This piece ties a drone's two landing skids together and, in transport, keeps its camera gimbal from swinging. In mm: x from the centre line, y aft, z up from the ground.

- Skid bars: x ±38.2 to ±46, z 1.2 to 8; the outer side slopes inward from z 5.5 down
- Stops on the bars at y −33 and 2, with beads 0.25 high that hold the brace at each end of a 25 mm slide
- Gimbal fork: a web at y −37 to −33.4, underside at z 20.75, reaching past x ±17. It rolls about z 28 and yaws about y −51.4
- Forward, the brace blocks roll and yaw; aft, it frees them
- A round motor housing, 21.4 across, centred at z 28, hangs over the forward position
- Moved and removed by hand, without tools
- Holds a gimbal of about 75 g through a 1 m carton drop
- 40,000 a year

It has to snap on, slide and spring back, so it is one PC-ABS moulding with a nearly constant section, 10 mm long and pulled fore and aft.

The beam lies between z 12.6 and 16.6, 0.7 under the motor housing. Cores from behind, 6 deep, leave walls of 1.2 above and below them. The front 4 mm, the middle 13 mm and the clips' inner legs stay solid, up to 4 thick, so they set the cooling time and may show sink marks. Near each skid it rises into a hairpin up to z 26.8, which lets the ends flex.

Each end wraps the bar with a 1 mm band and 0.1 of play at its rear edge; the draft makes that 0.8 and 0.2 at the front. The band hooks 0.9 under the sloping side, enough to stay on yet snap off, and ends in a thumb tab.

The aft beads catch the band's front edge. At 0.25 high they would overlap it by only 0.05, against 0.15 for the forward ones at the rear edge, and in flight the brace could creep toward the gimbal. The skids' designer is therefore asked to raise the aft beads to 0.45, with ramps still of 15°, which makes the overlap 0.25. On its way aft the band then bends by up to 0.35. By the sum below that takes 14 N a side, or a push of 17 N at most, which a hand can give.

Two chairs at x 15 to 17 reach forward under the fork. Their seats leave 0.2 below the web and their backs 0.3 behind it, so at 16 mm from the centre it can roll or yaw only about 1°. Pitch stays free, and the drop is still to be tested. Against a push aft only the beads hold the brace: bending the band by 0.15 takes about 6 N a side, which the 15° ramps and a friction of 0.3 turn into 8 N at most for both. The 75 g reach that at 11 g, and a 1 m drop on the tail stays below it only if the packing yields 90 mm, so on the beads alone the brace would slip and free the gimbal. The carton's designer is therefore asked for two ribs close behind the brace, at x 14 to 22 on each side, up to z 24 and at most 0.5 away, so that they stop it before it passes the beads. They stand clear of the motor housing and back the chairs, which end flush with the beam, at the height where the fork pushes; a rib behind the beam alone would let the brace tip. They must be part of a tray that holds the drone firmly, with the yielding packing outside it: if they were fixed to the carton, the drone would sink into its packing and land on them through the brace. If the packing yields only 10 mm, the 75 g push at 100 g, which is 37 N on each rib. A flat tongue runs aft to y 0.

CAD program (FreeCAD, mm):

```python
"""Skid brace."""

import math
import FreeCAD as App
import Part
from FreeCAD import Vector

LEAST_DRAFT = 0.6
PLAY = 0.2
SKID = [(18.5, -40.5, 83.2, 9.5, 11, 0), (30.8, -45.4, 58, 8.6, 9.6, 7), (38.2, -54.6, 8, 7.8, 7.8, 6), (38.2, 54, 8, 7.8, 7.8, 6), (32.6, 47.4, 61.5, 8.4, 9.2, 7), (20.4, 39.3, 88.2, 8.8, 9.4, 0)]
SKID_W = SKID[2][4]
SKID_WEB = 2.5
SKID_BEVEL = 3.2
BAR_H = 6.8
BRACE_Y, BRACE_TOP, BRACE_Z, TONGUE = (-33, -23), 26.8, (12.6, 16.6), (5.2, 0)
CHAIR_X = (15, 17)
CLIP_PLAY = 0.1
CLIP_T = 1
CLIP_HOOK = 0.9
PITCH_Z = 28
FORK_Y = (-37, -33.4)
FORK_H = 14.5
SIDES = (1, -1)


def slope(degrees):
    return math.tan(math.radians(degrees))


def spot(axis, a, b, h):
    return Vector(*{"X": (h, a, b), "Y": (a, h, b)}[axis])


def both(half):
    """An outline from its half at x > 0."""
    return [*half, *((-p[0], *p[1:]) for p in reversed(half))]


def flipped(points, side):
    return [(side * p[0], *p[1:]) for p in points]


def rect(a0, a1, b0, b1, r=0):
    return [(a0, b0, r), (a1, b0, r), (a1, b1, r), (a0, b1, r)]


def centred(w, h, r=0, at=(0, 0)):
    return rect(at[0] - w / 2, at[0] + w / 2, at[1] - h / 2, at[1] + h / 2, r)


def outline(points, h, axis, inset=0):
    """A wire at height h: a polygon of (a, b) or (a, b, corner radius), moved in by inset."""
    flat = [Vector(p[0], p[1], 0) for p in points]
    hand = math.copysign(1, sum(a.cross(b).z for a, b in zip(flat, flat[1:] + flat[:1])))
    corners = []
    for k, point in enumerate(points):
        come, go = (flat[k] - flat[k - 1]).normalize(), (flat[(k + 1) % len(flat)] - flat[k]).normalize()
        turn = math.atan2(come.cross(go).z, come.dot(go))
        corner = flat[k] + Vector(0, 0, hand).cross(come + go) * (inset / (1 + come.dot(go)))
        if len(point) < 3 or not point[2]:
            corners.append([corner])
            continue
        r = max(point[2] - inset * hand * math.copysign(1, turn), 0.3)
        leg, bulge = r * math.tan(abs(turn) / 2), r / math.cos(turn / 2) - r
        corners.append([corner - come * leg, corner + (go - come).normalize() * bulge, corner + go * leg])
    corners = [[spot(axis, p.x, p.y, h) for p in corner] for corner in corners]
    edges = []
    for corner, following in zip(corners, corners[1:] + corners[:1]):
        if len(corner) == 3:
            edges.append(Part.Arc(*corner).toShape())
        edges.append(Part.LineSegment(corner[-1], following[0]).toShape())
    return Part.Wire(edges)


def pad(points, h0, h1, axis, draft=0):
    """Extrudes an outline from h0 to h1, narrowing by the draft."""
    wire = outline(points, h0, axis)
    if not draft:
        return Part.Face(wire).extrude(spot(axis, 0, 0, h1 - h0))
    return Part.makeLoft([wire, outline(points, h1, axis, slope(draft) * abs(h1 - h0))], True, True)


def brace_half():
    """The brace seen from ahead: a beam, a hairpin that springs, and the clip round the skid's bar."""
    x, bar = SKID[2][0], SKID[2][2]
    out, knee, t = x + SKID_W + CLIP_PLAY, bar - SKID_WEB, CLIP_T
    tip = (out - CLIP_HOOK, knee - CLIP_HOOK * (BAR_H - SKID_WEB) / SKID_BEVEL)  # the band hooks under the bar's bevel only so far that it snaps on, and ends as a thumb tab
    return [(25.4, BRACE_Z[0], 2), (29.2, BRACE_TOP - 1.6), (30.6, BRACE_TOP - 1.6), (34, bar, 0), (x - 2.6, 0.4), (x - CLIP_PLAY, 0.4), (x - CLIP_PLAY, bar + 0.02), (out, bar + 0.02), (out, knee), tip, (tip[0] + 0.3, bar - BAR_H),
            (tip[0] + 0.3 + t, bar - BAR_H), (tip[0] + 0.3 + t, tip[1] - t / 3), (out + t, knee - t / 3), (out + t, bar + t, 1), (x - 0.6, bar + t), (33.2, BRACE_TOP, 1.2), (28, BRACE_TOP, 1.2), (24.6, BRACE_Z[1], 1)]


def make_skid_brace():
    front, back = BRACE_Y
    brace = pad(both(brace_half()), back, front, "Y", LEAST_DRAFT)
    for x in (-19.5, -10.5, 10.5, 19.5):  # cored from behind
        brace = brace.cut(pad(centred(7.8, 1.6, 0.4, (x, sum(BRACE_Z) / 2)), back, front + 4, "Y", LEAST_DRAFT))
    brace = brace.fuse(pad(rect(-TONGUE[0], TONGUE[0], BRACE_Z[0], BRACE_Z[0] + 2, 0.5), back, TONGUE[1], "Y", LEAST_DRAFT))
    # Two chairs: the fork's web stands just clear of their seats and backs, which limit roll and yaw
    seat, foot = PITCH_Z - FORK_H / 2 - PLAY, BRACE_Z[1] - 0.8
    chair = [(back, foot), (back, seat + 4), (FORK_Y[1] + 0.3, seat + 3.8), (FORK_Y[1] + 0.3, seat), (FORK_Y[0] + 1, seat - 0.05), (FORK_Y[0] - 0.5, seat - 1.2), (FORK_Y[0] - 0.5, seat - 2.4), (front, foot + 0.2)]
    for side in SIDES:
        blank = pad(flipped(rect(*CHAIR_X, 0, 40), side), back, FORK_Y[0] - 1, "Y", LEAST_DRAFT)
        brace = brace.fuse(pad(chair, side * 10, side * 20, "X").common(blank))
    return brace.removeSplitter()


result = make_skid_brace()
Part.show(result)
```
